- Service lid over the motor plugs in a robot's forearm.
- Datum: the middle of the opening, with "ahead" toward the wrist.
- Opening: 38 along the arm, 56 across, corners R 8.
- Flat seat: 68 across, from 29 ahead to 34 behind.
- M3 threads 23 ahead and 28 behind, 27 to each side. Their screws have 4 mm shoulders, made to the length needed.
- Foam seal 1.5 thick, to be closed to 1 and no further.
- The motor and its plugs stay at least 10 below the seat.
- No load but the seal's pressure and a careless hand; oil mist and dust.
- Annual quantity: 400.

Nothing loads this lid, so it can be a flat blank. I cut it by laser from 1.5 mm 5052, deburr it and paint it. A bent rim would add a step and isn't needed: soft foam seals under little pressure, and the screws' shoulders stop the lid at the right gap. With 1 mm of foam and 1.5 of sheet, the shoulders are 2.5 long.

The outline is 60 × 65 with R 4 corners. It sits 2.5 behind the opening's middle, which keeps its front edge back from the wrist end of the seat. It laps the opening by 8.5 ahead, 13.5 behind and 4.5 at each side. Four 4.5 holes on 51 × 54 pass the 4 mm shoulders with room for the scatter of the threads.

CAD program (build123d, mm):

```python
"""Forearm lid. The origin is the middle of its underside, 2.5 behind the middle of the opening, and +x leads away from the wrist."""

import math
from build123d import *

SHOULDER = 4
CLEARANCE = {2: 2.4, 3: 3.4, 4: 4.5, 5: 5.5, 6: 6.6}
FORK_GAP = 70
CROTCH = 70
BAY_REAR = 137
LID = 1.5
LID_SET_BACK = 6
FOREARM_LID_SCREWS = (51, 54)


def grid(size, centre=(0, 0)):
    return [(centre[0] + a * size[0] / 2, centre[1] + b * size[1] / 2) for a, b in ((1, 1), (-1, 1), (-1, -1), (1, -1))]


def corners(points):
    """A closed path as (point, middle of the arc that leads to it or None). A third number rounds a corner, or chamfers it if negative."""
    path = []
    for before, here, after in zip(points[-1:] + points[:-1], points, points[1:] + points[:1]):
        p, size = Vector(here[:2]), here[2] if len(here) > 2 else 0
        a, b = ((Vector(q[:2]) - p).normalized() for q in (before, after))
        half = math.radians(a.get_angle(b)) / 2
        if size > 0:
            path += [(p + a * size / math.tan(half), None), (p + b * size / math.tan(half), p + (a + b).normalized() * (size / math.sin(half) - size))]
        else:
            path += [(p - a * size, None), (p - b * size, None)] if size else [(p, None)]
    return path


def outline(points):
    path = corners(list(points))
    edges = [Edge.make_three_point_arc(a, via, b) if via else Edge.make_line(a, b) for (a, _), (b, via) in zip(path[-1:] + path[:-1], path) if (a - b).length > 1e-6]
    face = Face(Wire(edges))
    return face if face.normal_at().Z > 0 else -face


def oblong(size, corner=0, centre=(0, 0)):
    return outline([(*p, corner) for p in grid(size, centre)])


def disc(d, centre=(0, 0)):
    return Face(Wire.make_circle(d / 2)).moved(Location(centre))


def plate(face, thickness, *holes):
    """A flat piece cut from sheet; holes are faces."""
    with BuildPart() as sheet:
        with BuildSketch():
            add(face)
            for hole in holes:
                add(hole, mode=Mode.SUBTRACT)
        extrude(amount=thickness)
    return sheet.part


def screw_holes(spots, m):
    return [disc(CLEARANCE[m], p) for p in spots]


def lid_outline():
    return oblong((BAY_REAR - CROTCH - LID_SET_BACK - 1, FORK_GAP - 5), 4)


result = plate(lid_outline(), LID, *screw_holes(grid(FOREARM_LID_SCREWS), SHOULDER))
```
